Three laser heads on a robot's tool stand on this plate. It must keep them in place relative to each other.

- Datum: the tool's axis, x toward the first head's cable; everything repeats at 120°.
- Below: posts 12 mm thick with M5 threads, 12 deep, at radius 47, 46° from x. Their screws go in from above.
- Above: round ball seats, 25 mm wide, centred at (37.9, −25). Each has an M5 thread 7.5 deep from below and a 3 mm dowel, 6.5 mm from its centre toward x, standing 3 mm out. Tightening a head puts up to 17 N m on its seat.
- Also below: an electronics box 44 mm across, with M4 threads 6 deep at radius 32, at 0°. It is fitted after the seats, with its screws from above.
- Cables 3.9 mm thick pass the plate at radius 61, at 0°. Each comes down in a bend guard 10 mm thick, which ends 2 mm below the plate's top.
- A knock of 80 N may hit a head 156 mm above the plate.

400 plates a year; dry rooms; no stray reflections of laser light.

A knock puts 80 × 0.156 = 12.5 N m into one seat, so the plate should be stiff and flat. It is 10 mm of 6061, milled and anodised black against reflections.

The thickness also suits the screws: an M5 × 16 sunk flush leaves 6 mm in a post or a seat, and stops short of the seat's 7.5. Screws for posts and box are sunk from above, those for the ball seats from below.

The outline is a hexagon, 146 mm across flats, with rounded corners. Notches 32 mm wide run in to 48 mm from the centre on three sides. Each cable passes through one, so it can be laid in sideways.

Beside each seat's screw is a blind hole, 3.3 mm wide and 3.5 deep. The dowel in it helps the M5 to stop the seat from turning when the head is clamped.

Fifteen further small holes go through the plate.

The model, in FreeCAD:

```python
"""Carrier plate."""

import FreeCAD as App
import Part
from FreeCAD import Vector
from math import cos, hypot, radians, sin

CLEAR = {2: 2.4, 2.5: 2.9, 3: 3.4, 4: 4.5, 5: 5.5, 6: 6.6}
SUNK_HEAD = 2.24  # ISO 10642, times the thread
DOWEL_HOLE_DEPTH = 3.5
DISC_THICK = 7
POST_LENGTH = 57
POST_R = 47
POST_ANGLE = 46
CARRIER_FLATS, CARRIER_THICK, CARRIER_CORNER, NOTCH_WIDTH, NOTCH_ROOT, NOTCH_CORNER = 146, 10, 10, 32, 48, 7
CARRIER_HOLES = [(5, 66, -60), (3.3, 59, -39), (3.3, 44, -58), (3.3, 47, 14), (3.3, 26, 30)]  # diameter, radius, angle; three of each
SPLITTER_SCREW_R = 32
LENS_R, LENS_Z, BEAM_TILT = 39.5, 230.5, 10
BALL_Z = 16
STUD_X = -26
STUD_Y = -25
SEAT_DOWEL_R = 6.5
SEAT_DOWEL_HOLE = 3.3
CARRIER_Z = DISC_THICK + POST_LENGTH
BALL_W = (CARRIER_Z + CARRIER_THICK + BALL_Z - LENS_Z - STUD_X * sin(radians(BEAM_TILT))) / cos(radians(BEAM_TILT))
ORIGIN, X_AXIS, Y_AXIS, Z_AXIS = Vector(0, 0, 0), Vector(1, 0, 0), Vector(0, 1, 0), Vector(0, 0, 1)


def polar(r, angle, z=0):
    return Vector(r * cos(radians(angle)), r * sin(radians(angle)), z)


def circle_of(r, count, z=0, start=0):
    return [polar(r, start + 360 * k / count, z) for k in range(count)]


def sunk_hole(d, depth):
    """Clearance hole and countersink for an ISO 10642 screw whose top lies on z = 0."""
    head, hole = SUNK_HEAD * d / 2, CLEAR[d] / 2
    shank = Part.makeCylinder(hole, depth + hole - head, Vector(0, 0, -depth))
    sink = Part.makeCone(hole, head + 0.5, head - hole + 0.5, Vector(0, 0, hole - head))
    return shank.fuse(sink)


def post_places(z):
    return circle_of(POST_R, 3, z, POST_ANGLE)


HEADS = [
    App.Placement(ORIGIN, App.Rotation(Z_AXIS, 120 * k))
    * App.Placement(Vector(LENS_R, 0, LENS_Z), App.Rotation(Y_AXIS, -BEAM_TILT))
    for k in range(3)
]
BALL = Vector(STUD_X, STUD_Y, BALL_W)
SOCKET_SPOTS = [(p.x, p.y) for p in (head.multVec(BALL) for head in HEADS)]
SEATS = [App.Placement(Vector(*spot, CARRIER_THICK), App.Rotation(Z_AXIS, 120 * k)) for k, spot in enumerate(SOCKET_SPOTS)]
SEAT_DOWEL = Vector(SEAT_DOWEL_R, 0, 0)


def upright_edges(shape):
    return [e for e in shape.Edges if e.BoundBox.ZLength > CARRIER_THICK / 2]


def carrier_blank():
    corners = circle_of(CARRIER_FLATS / 2 / cos(radians(30)), 6, 0, 30)
    blank = Part.Face(Part.makePolygon(corners + corners[:1])).extrude(Vector(0, 0, CARRIER_THICK))
    blank = blank.makeFillet(CARRIER_CORNER, upright_edges(blank))
    notch = Part.makeBox(NOTCH_ROOT, NOTCH_WIDTH, CARRIER_THICK, Vector(NOTCH_ROOT, -NOTCH_WIDTH / 2, 0))
    blank = blank.cut([notch.rotated(ORIGIN, Z_AXIS, 120 * k) for k in range(3)])
    reach = hypot(CARRIER_FLATS / 2, NOTCH_WIDTH / 2) + 0.1
    edges = [e for e in upright_edges(blank) if hypot(e.CenterOfMass.x, e.CenterOfMass.y) < reach]
    return blank.makeFillet(NOTCH_CORNER, edges)


large, small = sunk_hole(5, CARRIER_THICK), sunk_hole(4, CARRIER_THICK)
flipped = large.rotated(ORIGIN, X_AXIS, 180)

holes = [large.translated(place) for place in post_places(CARRIER_THICK)]
holes += [flipped.translated(Vector(*spot, 0)) for spot in SOCKET_SPOTS]
holes += [small.translated(place) for place in circle_of(SPLITTER_SCREW_R, 3, CARRIER_THICK)]
for d, r, angle in CARRIER_HOLES:
    holes += [Part.makeCylinder(d / 2, CARRIER_THICK + 2, place) for place in circle_of(r, 3, -1, angle)]
for seat in SEATS:
    base = seat.multVec(SEAT_DOWEL) - Vector(0, 0, DOWEL_HOLE_DEPTH)
    holes.append(Part.makeCylinder(SEAT_DOWEL_HOLE / 2, DOWEL_HOLE_DEPTH, base))

result = carrier_blank().cut(holes).removeSplitter()
Part.show(result)
```
